Job: hold the upper end of a living muscle on the face of a thin spine, in medium at 37 °C. Datum: the centre of the face that lies on the spine.

The muscle starts as three gel sheets, each 0.35 thick, stacked and threaded on. Their holes form 3 rows of 6 at 0.7 pitch, rows one above the other, centred on the datum. The tissue's inner face must lie 1.85 from the spine. It pulls down with up to 14 mN.

The spine is 4.2 deep and 0.7 thick. It has a 0.6 hole 0.85 below the datum; a part above it has a slot 0.6 wide, reaching from 0.25 to 1.15 above the datum. A second such piece sits on the spine's other face, and its pegs enter the same hole and slot. That upper part also has a ledge at 1.15, to stop against. Two flat conductors, 0.6 × 0.1, run up the spine's face at 1.5 either side of the middle and must pass behind.

60 a year. It must not matter which way up the piece is fitted.

A block 1.85 × 2.3 × 4.2 brings the tissue to its distance and stops under the ledge. Two channels, 0.8 wide and 0.3 deep, let the conductors pass behind.

Two pegs of 0.3 × 0.25 sit 0.85 above and below the centre. One finds the hole and the other the slot, either way up, with 0.3 of play for print and lacquer. The block is bonded.

The gel stack is 1.05 high. The 18 posts are 1.15 tall with a 0.05 chamfer for threading, so the whole stack lies on the parallel 1.10. Each post is 0.25 in diameter. Its share of 14 mN, 0.78 mN at half height, bends it with about 0.3 MPa.

So fine a field of posts suits resin printing. They are built upright and need no supports. The block does need them, under its back, which the pegs keep off the build plate; their stubs are dressed flush before lacquering. Lacquer seals the resin from the cells; it is sprayed, since a dip would stay between the posts.

The part in OpenSCAD (millimetres):

```openscad
// Fixed anchor. Origin in the middle of the face on the spine. One peg enters the hole in the spine, the other the slot in the part above it, either way up; its top stops under that part's ledge.

$fn = 96;

SPINE_H = 18;
DEPTH = 4.2;
// heights at the spine's top: the slotted end of the part above, the spine's bar with the hole, and the play between the two
TONGUE_H = 1.2;
BAR_H = 1.2;
GLUE_PLAY = 0.2;
BAR_Z = SPINE_H - TONGUE_H - GLUE_PLAY - BAR_H / 2;
LEAD_IN = 0.05;
BLOCK_W = 1.85;
BLOCK_H = 2.3;
BLOCK_Z = SPINE_H - BLOCK_H / 2;
PEG_D = 0.3;
PEG_L = 0.25;
PEG_PITCH = 2 * (BLOCK_Z - BAR_Z);
POST_D = 0.25;
POST_L = 1.15;
POST_PITCH = 0.7;
POST_ROWS = 3;
POST_COLUMNS = 6;
TRACK_Y = 1.5;
// for the tracks, behind the fixed anchors
CHANNEL_W = 0.8;
CHANNEL_DEPTH = 0.3;
eps = 0.01;

// A pin standing on z = 0, rooted eps below it, with a chamfered tip.
module pin(d, l) {
    rotate_extrude()
        polygon([
            [0, -eps],
            [d / 2, -eps],
            [d / 2, l - LEAD_IN],
            [d / 2 - LEAD_IN, l],
            [0, l]
        ]);
}

// The 18 posts on which one end of a muscle is threaded.
module posts() {
    for (column = [0 : POST_COLUMNS - 1], row = [0 : POST_ROWS - 1])
        translate([
            0,
            (column - (POST_COLUMNS - 1) / 2) * POST_PITCH,
            (row - (POST_ROWS - 1) / 2) * POST_PITCH
        ])
            rotate([0, 90, 0])
                pin(POST_D, POST_L);
}

module block() {
    difference() {
        translate([0, -DEPTH / 2, -BLOCK_H / 2])
            cube([BLOCK_W, DEPTH, BLOCK_H]);
        for (side = [-1, 1])
            translate([-eps, side * TRACK_Y - CHANNEL_W / 2, -BLOCK_H / 2 - eps])
                cube([CHANNEL_DEPTH + eps, CHANNEL_W, BLOCK_H + 2 * eps]);
    }
}

union() {
    block();
    for (side = [-1, 1])
        translate([0, 0, side * PEG_PITCH / 2])
            rotate([0, -90, 0])
                pin(PEG_D, PEG_L);
    translate([BLOCK_W, 0, 0])
        posts();
}
```
